Under each end of a blast cabinet, the front and rear legs have to be tied together so that they don't spread when the machine is dragged. Loaded, it weighs about 220 kg; take 500 N along the tie. From the midpoint between the legs, their flat inner faces have slots 16 × 7 mm for M6 screws at 222 mm to either side, all at one height, and the legs' corners close the space at 300 mm. A hopper wall slopes past about 90 mm further in. The yearly number is 6,000.

A flat strip would hold a pull but fold under a push, so I use an angle. It is 2 mm DC01, laser-cut, bent once and powder coated.

The upright leg is 32 mm high and lies on the legs' inner faces. The other is 22 mm wide and turns inward along the top, well short of the hopper. Less one hole the section is about 90 mm², so 500 N gives 500 / 90 = 6 MPa, and a few times that where the off-centre pull bends it; stiffness and handling set the size, not strength.

It is 550 mm long, which leaves 25 mm at each end before the legs' corners. The two holes are plain 6.6 mm, 444 mm apart, since the slots in the legs already take up the tolerance. It is the same end for end, so one piece serves both sides of the cabinet.

The part in build123d (millimetres):

```python
"""Leg brace."""

from math import radians, sin, tan
from build123d import *

DEPTH = 600
WALL_Y = DEPTH / 2
M6_HOLE = 6.6
LEG_SHEET = 2
BRACE_BOLT = 80
BRACE = (22, 550, 32)


def sind(angle):
    return sin(radians(angle))


def tand(angle):
    return tan(radians(angle))


def frame(origin, x, z):
    return Location(Plane(origin, x_dir=x, z_dir=z))


def spot(place, x=0, y=0, z=0):
    """A point of a placed piece, in the product."""
    return (place * Pos(x, y, z)).position


def way(place, x=0, y=0, z=1):
    """A direction of a placed piece, in the product."""
    return spot(place, x, y, z) - spot(place)


def contour(corners):
    """A closed wire through corners (x, y) or (x, y, radius)."""
    points, runs = [Vector(c[0], c[1]) for c in corners], []
    for k, (corner, point) in enumerate(zip(corners, points)):
        back, on = (points[k - 1] - point).normalized(), (points[(k + 1) % len(points)] - point).normalized()
        radius, half = corner[2] if len(corner) > 2 else 0, back.get_angle(on) / 2
        crown = point + (back + on).normalized() * (radius / sind(half) - radius) if radius else None
        runs.append((point + back * (radius / tand(half)), crown, point + on * (radius / tand(half))))
    edges = []
    for k, (start, crown, end) in enumerate(runs):
        if (start - runs[k - 1][2]).length > 1e-5:
            edges.append(Edge.make_line(runs[k - 1][2], start))
        if crown is not None:
            edges.append(Edge.make_three_point_arc(start, crown, end))
    return Wire(edges)


def pad(corners, start, end, at=Location(), mode=Mode.ADD, taper=0):
    """Extrudes an outline between two heights."""
    with BuildSketch(Plane(at).offset(start)) as sketch:
        add(Face(contour(corners)))
    return extrude(sketch.sketch, amount=abs(end - start), dir=way(at) * (end - start), taper=taper, mode=mode)


def boss(diameter, start, end, *places, mode=Mode.ADD):
    with Locations(*[place * Pos(0, 0, (start + end) / 2) for place in places or [Location()]]):
        Cylinder(diameter / 2, abs(end - start), mode=mode)


def bore(diameter, start, end, *places):
    boss(diameter, start, end, *places, mode=Mode.SUBTRACT)


def strip(path, sheet, radius=None):
    """The section of a folded sheet that lies on the left of a path."""
    points = [Vector(*point) for point in path]
    runs = [(b - a).normalized() for a, b in zip(points, points[1:])]
    near, far, inner = [], [], radius or sheet
    for point, a, b in zip(points, [runs[0], *runs], [*runs, runs[-1]]):
        turn, other = a.cross(b).Z, point + Vector(-a.Y - b.Y, a.X + b.X) * (sheet / (1 + a.dot(b)))
        radii = (0, 0) if abs(turn) < 1e-6 else (inner + sheet, inner) if turn > 0 else (inner, inner + sheet)
        near.append((point.X, point.Y, radii[0]))
        far.append((other.X, other.Y, radii[1]))
    return near + far[::-1]


ALONG_X = frame((0, 0, 0), (0, 1, 0), (1, 0, 0))  # sketch in (y, z)
ALONG_Y = frame((0, 0, 0), (1, 0, 0), (0, -1, 0))  # sketch in (x, z), heights toward -y
LEG_Y = WALL_Y + LEG_SHEET

flange, length, height = BRACE
with BuildPart() as brace:
    pad(strip([(0, -height / 2), (0, height / 2), (-flange, height / 2)], LEG_SHEET), -length / 2, length / 2, ALONG_Y)
    bore(M6_HOLE, -LEG_SHEET, 0, *[ALONG_X * Pos(end * (LEG_Y - BRACE_BOLT), 0) for end in (-1, 1)])

result = brace.part
```
